This shield closes the rear of a servomotor's stator and carries bearing, brake and power socket. z runs rearward from the stator face, y up; mm.

- Stator: 192 square, corners stepped in to 66; spigot 184 g6 x 2.5.
- Four M8 x 160 bolts at (±86, ±55.5), tips at z = -111, on 1 mm seals 14 across. Sleeves 12 across, 8 deep, at (86, 55.5) and opposite.
- Brake 105 across: back z = 55, pilot 55, four M5 on 84 circle at 45°.
- Bearing 62 x 16 from z = 59; retainer with three M4 on 74 circle from 90°.
- Encoder flange: z = 60, pilot 100, four M5 on 120 circle at 45°; on that circle a 4 mm pin at 270° and an 8 mm coupler at 100°.
- Power socket M25 x 1.5: x = -31, z = 22, seat y = 96.5.
- Phase socket: two M3, radii 60 and 88 at 157.5°, z = 48. Earth M5: (28, 70), z = 42.
- Bearing load up to 610 N radial, 710 N axial. IP65. 5,000 yearly.

One sealed box has to carry a dozen interfaces, and 5,000 a year pays for a die, so it is die-cast in A380. Only joint faces, seats and holes are machined.

The walls are 4.5 mm, with 0.8° of draft outside and 1.4° inside, and the floor is 4 mm. Inside, the wall passes round the tie-bolt bosses. Eight ribs 4 mm thick run from the brake's edge to the walls.

The bolt heads sit in pockets with spot faces at z = 48: 160 less 111 of reach and 1 of seal.

The bearing goes in from behind, against the step between the 55 pilot and its 62 seat. Its hub ends at z = 74.85. The ring then stands 0.15 mm proud, and the retainer clamps it instead of landing on the hub.

A pad, milled flat at y = 96.5, gives the power socket's seal a level face on the drafted wall.

The model, in CadQuery:

```python
"""Rear shield."""

from math import atan2, cos, degrees, radians, sin, tan
import cadquery as cq

half = 96
front_length = 46
sheet, sheets = 0.5, 152  # laminations; a stack is made up to its length under the press, within half a sheet
stack_length = sheet * sheets
end_plate_t = 2  # a steel plate is welded to each end of the stack
stator_length = stack_length + 2 * end_plate_t
rear_length = 60
rear_at = front_length + stator_length
stack_step = 66
lobe_r, step_r = 7, 12
lead_in = 0.5
register_d = 184
register_h = 2.5
register_depth, register_lead = register_h + 0.5, 0.3
stock = 0.6
outer_draft, inner_draft, pin_draft, short_draft = 0.8, 1.4, 1.5, 3
shield_wall, floor_r, edge_r = 4.5, 1.5, 3  # wall and floor radius
rib_t, ribs, root_r = 4, 8, 0.8
lead_core = 3.5  # cored lead of a small hole
tie_x, tie_y, tie_boss = 86, 55.5, 7.5
tie_hole = 9
tie_seat, tie_spot, tie_pocket = 48, 14.2, 14.4
ties = [(tie_x, tie_y), (-tie_x, tie_y), (-tie_x, -tie_y), (tie_x, -tie_y)]
dowelled = ties[::2]
dowel_d = 12
dowel_depth = 8
rear_bearing, rear_bearing_at = (30, 62, 16), 185  # 6206
retainer_pcd = 74
retainer_angles, retainer_nip = (90, 210, 330), 0.15  # the bearing stands proud of its hub, so that the retainer clamps it
rear_floor, brake_seat = 56, 55
brake_seat_d, brake_pilot_d, brake_pcd = 100, 55, 84
rear_hub_d = 70
rear_bearing_seat = rear_bearing_at - rear_at
rear_hub_end = rear_bearing_seat + rear_bearing[2] - retainer_nip
lip_d, lip_play, lip_bore, lip_h = 100, 0.1, 94.5, 3
neck_pcd, boss_d, boss_end = 120, 10, 48
diagonals = (45, 135, 225, 315)
pin_angle, pin_d, pin_length, pin_out = 270, 4, 12, 4
pin_seat = pin_d - 0.02
pin_depth = pin_length - pin_out + 1
lead_angle, lead_hole = 100, 8
earth_xy, earth_face, earth_thread, earth_drilled = (28, 70), 42, 9.5, 12
retainer_thread, retainer_drilled = 9.5, 12
power_xz, pad_r, pad_top = (-31, 22), 24.5, 96.5
power_thread = 25
brake_d = 105
phase_r = 74
phase_angle = 157.5
phase_ear_x = 14
phase_boss_d = 8
phase_thread = 7
phase_drilled = 9
clearance = {3: 3.4, 4: 4.5, 5: 5.5}
tap_drill = {3: 2.5, 4: 3.3, 5: 4.2}


def polar(r, angle):
    return r * cos(radians(angle)), r * sin(radians(angle))


def slope(angle):
    return tan(radians(angle))


def turned(corners, angle):
    c, s = polar(1, angle)
    return [(x * c - y * s, x * s + y * c, *r) for x, y, *r in corners]


def repeated(corners, count):
    return [corner for k in range(count) for corner in turned(corners, k * 360 / count)]


def rounding(before, corner, after):
    """Start, middle and end of the arc that rounds a corner (x, y, radius); the corner alone if it is sharp."""
    point = cq.Vector(*corner[:2])
    if len(corner) == 2:
        return [point]
    a, b = ((cq.Vector(*other[:2]) - point).normalized() for other in (before, after))
    opening, r = a.getAngle(b) / 2, corner[2]
    return [point + a * (r / tan(opening)), point + (a + b).normalized() * (r / sin(opening) - r), point + b * (r / tan(opening))]


def outline(corners, plane="XY", z=0):
    """A closed wire through corners (x, y) or (x, y, radius)."""
    arcs = [rounding(corners[k - 2], corners[k - 1], corners[k]) for k in range(len(corners))]
    start = arcs[-1][-1]
    wire = cq.Workplane(plane, origin=(0, 0, z)).moveTo(start.x, start.y)
    for last, arc in zip(arcs[-1:] + arcs, arcs):
        if (arc[0] - last[-1]).Length > 1e-6:
            wire = wire.lineTo(arc[0].x, arc[0].y)
        if len(arc) == 3:
            wire = wire.threePointArc((arc[1].x, arc[1].y), (arc[2].x, arc[2].y))
    return wire.close()


def section(corners):
    """A half section (radius, z), for a revolve about Z."""
    return outline(corners, "XZ")


def turning(corners):
    """The half section revolved about Z."""
    return section(corners).revolve(360, (0, 0, 0), (0, 1, 0))


def inset(corners, d):
    """A square-cornered outline moved inwards by d: its outer radii shrink and its inner radii grow."""
    moved = []
    for k in range(len(corners)):
        before, corner, after = (cq.Vector(*corners[j][:2]) for j in (k - 2, k - 1, k))
        a, b = (corner - before).normalized(), (after - corner).normalized()
        turn = 1 if a.cross(b).z > 0 else -1
        point = corner + (b - a) * (turn * d)
        moved.append((point.x, point.y, corners[k - 1][2] - turn * d))
    return moved[1:] + moved[:1]


def drafted(corners, start, end, angle, end_r):
    """The outline drawn up from z = start to z = end, narrowing by the draft angle, with a radius round its far end."""
    far = inset(corners, (end - start) * slope(angle))
    prism = cq.Solid.makeLoft([outline(corners, z=start).val(), outline(far, z=end).val()], True)
    return cq.Workplane(obj=prism).faces(">Z").edges().fillet(end_r)


def drilled(start, end, *steps, point=140):
    """A hole from z = start: steps (d, depth) at its mouth, then the last step's d on to z = end, with the drill's point."""
    way, corners, z = (1 if end > start else -1), [(0, start)], start
    for d, depth in steps[:-1]:
        corners += [(d / 2, z), (d / 2, z := start + way * depth)]
    r = steps[-1] / 2
    return turning([*corners, (r, z), (r, end), (0, end + way * r / slope(point / 2))])


def bores(places, d, start, end):
    return cq.Workplane(origin=(0, 0, start)).pushPoints(places).circle(d / 2).extrude(end - start)


def placed(part, places):
    """Copies of a part at those points."""
    return cq.Workplane().pushPoints(places).eachpoint(lambda loc: part.val().moved(loc))


def bolt_circle(pcd, angles):
    return [polar(pcd / 2, angle) for angle in angles]


def stepped(side, step):
    """The square of the frame with its corners stepped in, so that a key reaches the bolts of the motor's front mounting flange."""
    return repeated([(side, step, lobe_r), (step, step, step_r), (step, side, lobe_r)], 4)


def shield_room(step):
    """Inside of a shield: it follows the wall and passes round the tie-bolt bosses."""
    side, flank = half - shield_wall, step - shield_wall
    quarter = [(side, tie_y - tie_boss, 2.8), (tie_x - tie_boss, tie_y - tie_boss, tie_boss - 0.5), (tie_x - tie_boss, flank, 2.8),
               (flank, flank, step_r + 1), (flank, side, 4)]
    return repeated(quarter + [(-x, y, r) for x, y, r in quarter[::-1]], 2)


def rib(corners, root):
    """A radial rib of that side view, drafted away from its root at z = root."""
    tip = max((corner[1] for corner in corners), key=lambda z: abs(z - root))
    tip_y = rib_t / 2 - abs(tip - root) * slope(2)
    web = cq.Workplane("YZ").polyline([(-rib_t / 2, root), (rib_t / 2, root), (tip_y, tip), (-tip_y, tip)]).close().extrude(half)
    return web.intersect(section(corners).extrude(rib_t, both=True))


def at_rib_root(edge):
    """Whether a rib meets the floor or the wall in this edge."""
    centre, pitch = edge.Center(), 360 / ribs
    nearest = pitch * round(degrees(atan2(centre.y, centre.x)) / pitch)
    x, y = turned([(centre.x, centre.y)], -nearest)[0]
    on_rib = brake_d / 2 < x < half - 3.5 and abs(y) < rib_t / 2 and boss_end < centre.z < rear_floor + 0.1
    return on_rib and (centre.z > rear_floor - 0.1 or x > 80)


def cone(d, start, end, angle=pin_draft, end_r=0):
    """A core pin, boss or countersink, d across at z = start and narrowing from there."""
    tip = (d / 2 - abs(end - start) * slope(angle), end)
    return turning([(0, start), (d / 2, start), (*tip, end_r) if end_r else tip, (0, end)])


def boss(d, root, top, angle=short_draft, blend=root_r):
    """A round boss, d across at z = root, where it blends into the floor."""
    r, foot, under = d / 2, d / 2 + blend + 0.2, root - (1 if top > root else -1)
    return turning([(0, under), (foot, under), (foot, root), (r, root, blend), (r - abs(top - root) * slope(angle), top), (0, top)])


neck_screws = bolt_circle(neck_pcd, diagonals)
brake_screws = bolt_circle(brake_pcd, diagonals)
retainer_screws = bolt_circle(retainer_pcd, retainer_angles)
pin_xy, lead_xy = bolt_circle(neck_pcd, (pin_angle, lead_angle))
phase_screws = [polar(phase_r + x, phase_angle) for x in (-phase_ear_x, phase_ear_x)]


def register_seat(face, way):
    """The recess in a shield's stator face, at z = face, that centres it on an end plate."""
    r, floor = register_d / 2, face + way * register_depth
    return turning([(0, face), (r + register_lead, face), (r, face + way * register_lead), (r, floor, 0.4), (0, floor)])


rear_core_meet = tie_seat / 2
pad_x, pad_z = power_xz
bore_r, pilot_r = rear_bearing[1] / 2, brake_pilot_d / 2


def rear_shield_casting():
    back, hub_top = rear_length + stock, rear_hub_end + stock
    pad = section([(pad_x - pad_r - 0.6, -stock), (pad_x + pad_r + 0.6, -stock), (pad_x + pad_r - 0.2, pad_z + pad_r, pad_r - 0.5),
                   (pad_x - pad_r + 0.2, pad_z + pad_r, pad_r - 0.5)]).extrude(-2 * half)
    pad_side = [(-1, -5), (pad_top + 1 + 5 * slope(outer_draft), -5), (pad_top + 1 - rear_length * slope(outer_draft), rear_length), (-1, rear_length)]
    pad = pad.intersect(cq.Workplane("YZ").polyline(pad_side).close().extrude(half, both=True))
    casting = (
        drafted(stepped(half, stack_step), -stock, back, outer_draft, edge_r)
        .union(pad)
        .cut(drafted(shield_room(stack_step), -stock, rear_floor, inner_draft, floor_r))
    )
    # brake seat, ribs and bosses inside
    casting = casting.union(boss(brake_seat_d + 1, rear_floor, brake_seat - stock, 15))
    web = rib([(brake_d / 2 + 2, rear_floor + 1), (half - 3.5, rear_floor + 1), (half - 3.5, boss_end + 1), (brake_d / 2 + 4, boss_end + 1)], rear_floor + 1)
    for k in range(ribs):
        casting = casting.union(web.rotate((0, 0, 0), (0, 0, 1), k * 360 / ribs))
    casting = casting.edges().filter(at_rib_root).fillet(root_r)
    casting = (
        casting.union(placed(boss(boss_d + 1, rear_floor, boss_end), [*neck_screws, pin_xy]))
        .union(placed(boss(boss_d + 2, rear_floor, earth_face), [earth_xy]))
        .union(placed(boss(phase_boss_d, rear_floor, boss_end), phase_screws))
    )
    # pilot lip, bearing hub and retainer bosses behind
    casting = (
        casting.union(boss(lip_d + 1.2, back, rear_length + lip_h, 6))
        .cut(cone(lip_bore + 0.8, rear_length + lip_h, rear_length, 6, 0.6))
        .union(boss(rear_hub_d + 1, rear_length, hub_top, 1.8))
        .union(placed(boss(boss_d - 1, rear_length, hub_top, 1.8), retainer_screws))
    )
    # cored bore and holes
    return (
        casting.cut(cone(2 * bore_r - 0.6, hub_top, rear_bearing_seat + stock, 2.4, root_r))
        .cut(cone(brake_pilot_d - 0.8, brake_seat - stock, rear_bearing_seat + stock, 4))
        .cut(placed(cone(tie_hole - 0.5, -stock, rear_core_meet), ties))
        .cut(placed(cone(tie_hole - 0.5, tie_seat + stock, rear_core_meet), ties))
        .cut(placed(cone(tie_pocket + 2 * (rear_length - tie_seat) * slope(pin_draft), back, tie_seat + stock), ties))
        .cut(placed(cone(lead_core, back, boss_end + 2, 2), [*neck_screws, pin_xy]))
        .cut(placed(cone(lead_core, earth_face, earth_face + earth_drilled - 1, 2), [earth_xy]))
    )


# stator face
shield = (
    rear_shield_casting()
    .cut(cq.Workplane().box(3 * half, 3 * half, 10, centered=(True, True, False)).translate((0, 0, -10)))
    .cut(register_seat(0, 1))
)

# back face and pilot lip
lip_r, lip_top = (lip_d - lip_play) / 2, rear_length + lip_h
shield = shield.cut(turning([(lip_r, rear_length, 0.4), (130, rear_length), (130, lip_top + 1), (lip_r - lead_in - 1, lip_top + 1),
                             (lip_r, lip_top - lead_in)]))

# brake seat and pilot, bearing seat, hub face
shield = shield.cut(turning([
    (0, brake_seat - 1), (brake_d / 2, brake_seat - 1), (brake_d / 2, brake_seat), (pilot_r + lead_in, brake_seat),
    (pilot_r, brake_seat + lead_in), (pilot_r, rear_bearing_seat), (bore_r, rear_bearing_seat, 0.4), (bore_r, rear_hub_end - lead_in),
    (bore_r + lead_in, rear_hub_end), (lip_d / 2, rear_hub_end), (lip_d / 2, rear_hub_end + 1), (0, rear_hub_end + 1)]))

shield = (
    shield.cut(bores(ties, tie_hole, 0, tie_seat))
    .cut(bores(ties, tie_spot, tie_seat, rear_length))
    .cut(placed(drilled(0, dowel_depth, dowel_d, point=118), dowelled))
    .cut(placed(cone(dowel_d + 2 * lead_in, 0, 1, 45), dowelled))
    .cut(placed(drilled(earth_face, earth_face + earth_drilled, (5, earth_thread), tap_drill[5], point=118), [earth_xy]))
    .cut(placed(drilled(boss_end, boss_end + phase_drilled, (3, phase_thread), tap_drill[3], point=118), phase_screws))
    .cut(placed(drilled(rear_hub_end, rear_hub_end - retainer_drilled, (4, retainer_thread), tap_drill[4]), retainer_screws))
)
for places, d in ((neck_screws, 5), (brake_screws, clearance[5]), ([lead_xy], lead_hole)):
    shield = shield.cut(bores(places, d, boss_end, rear_length))
shield = shield.cut(placed(drilled(rear_length, rear_length - pin_depth, pin_seat), [pin_xy]))

# seat and thread of the power connector
shield = (
    shield.cut(cq.Workplane().box(3 * half, 10, 3 * half, centered=(True, False, True)).translate((0, pad_top, 0)))
    .cut(cq.Workplane("XZ", origin=(pad_x, pad_top, pad_z)).circle(power_thread / 2).extrude(8))
)

result = shield
```
